Each shin of a walking robot is a pair of these plates, 72 mm apart, between knee and ankle. One shape should serve both sides of both legs: 80 pieces a year.

Positions are (rearward, up) in mm from the lower knee pivot:

- (0, 0): a 20 mm knee pin, fixed in the plate.
- (0, -48): a 12 mm pin that slides out by hand; two ankle drives hang from it.
- (7, -317): the ankle pin's bush, 17 mm outside.
- (-19, -85), (-19, -135), (-19, -185): M5 screws into a web between the plates.
- (23, -100), (22, -200): M4 screws that hold the calf's cover.

The thigh's plate turns in the same plane about a pivot 60 mm higher and fills a radius of 29 mm there, so stay within 30 mm of the knee pivot. Per plate, expect 125 N m of fore-and-aft bending and 2.5 kN of compression.

Everything this part does lies in one plane, so it is a flat plate, milled from 10 mm 7075. With straight-through holes it needs no left or right version.

The outline follows the three joints. A radius of 29 round the knee leaves 2 mm to the thigh's plate, the middle has a radius of 27, and the ankle 20 round its bush.

Three windows, each 24 mm wide, save mass along the middle, where bending stress is lowest. They stay about 5 mm clear of the web's screws. At the lowest window the plate is about 45 mm wide. There the section modulus is about 2,900 mm³, so even the full 125 N m gives 43 MPa. Compression adds 2,500 / 214 = 12 MPa.

The knee pin's bore is 0.02 under size for a press fit. All pin bores have a lead-in on both faces, so a plate can be fitted either way round.

The model, in CadQuery:

```python
"""Shin plate."""

import math
import cadquery as cq

LEAD = 0.5
TIGHT = 0.02
CLEAR = {2: 2.4, 2.5: 2.9, 3: 3.4, 4: 4.5, 5: 5.5, 6: 6.6, 8: 9}
KNEE_Y = 3
KNEE_Z = 474
KNEE_SPAN = 60
ANKLE_Y, ANKLE_Z = 10, 97
PLATE = 10
KNEE_PIN = 20
ANKLE_PIN = 15
LINK_PIN = 12
TAIL = 48
BARREL_R = 29
WEB_SCREWS = (-50, 0, 50)
SHIN_WEB = (-19, -135)
ANKLE_ON_SHIN = (ANKLE_Y - KNEE_Y, ANKLE_Z - KNEE_Z + KNEE_SPAN)
SHIN_LUGS = ((23, -100, 14), (22, -200, 14))


def belt(*wheels):
    """A closed outline on YZ that runs anticlockwise round wheels (u, v, r)."""
    runs = []
    for a, b in zip(wheels, wheels[1:] + wheels[:1]):
        du, dv = b[0] - a[0], b[1] - a[1]
        angle = math.atan2(dv, du) - math.acos((a[2] - b[2]) / math.hypot(du, dv))
        c, s = math.cos(angle), math.sin(angle)
        runs.append(((a[0] + c * a[2], a[1] + s * a[2]), (b[0] + c * b[2], b[1] + s * b[2])))
    outline = cq.Workplane("YZ").moveTo(*runs[0][0])
    for (_, end), (start, _) in zip(runs, runs[1:] + runs[:1]):
        outline = outline.lineTo(*end).tangentArcPoint(start, relative=False)
    return outline.close()


def holes(points, d):
    """Plain holes through the plate at points (y, z)."""
    return cq.Workplane("YZ").pushPoints(points).circle(d / 2).extrude(PLATE, both=True)


def web_points(web):
    return [(web[0], web[1] + z) for z in WEB_SCREWS]


def pin_bore(point, d, width=PLATE):
    """Through a plate that lies on x = 0, with a lead-in from either side."""
    r, half = d / 2, width / 2
    return (
        cq.Workplane("XY")
        .polyline([(half, 0), (half, r + LEAD), (half - LEAD, r), (LEAD - half, r), (-half, r + LEAD), (-half, 0)])
        .close()
        .revolve(360, (0, 0), (1, 0))
        .translate((0, *point))
    )


plate = belt((0, 0, BARREL_R), (1, -190, 27), (*ANKLE_ON_SHIN, 20)).extrude(PLATE / 2, both=True)
for low, high in ((-78, -122), (-154, -186), (-218, -268)):
    plate = plate.cut(belt((1, low, 12), (1 + (high < -200) * 4, high, 12)).extrude(PLATE, both=True))

plate = (
    plate
    .cut(pin_bore((0, 0), KNEE_PIN - TIGHT))
    .cut(pin_bore((0, -TAIL), LINK_PIN))
    .cut(pin_bore(ANKLE_ON_SHIN, ANKLE_PIN + 2))
    .cut(holes(web_points(SHIN_WEB), CLEAR[5]))
    .cut(holes([(y, z) for y, z, _ in SHIN_LUGS], 4))
)

result = plate
```
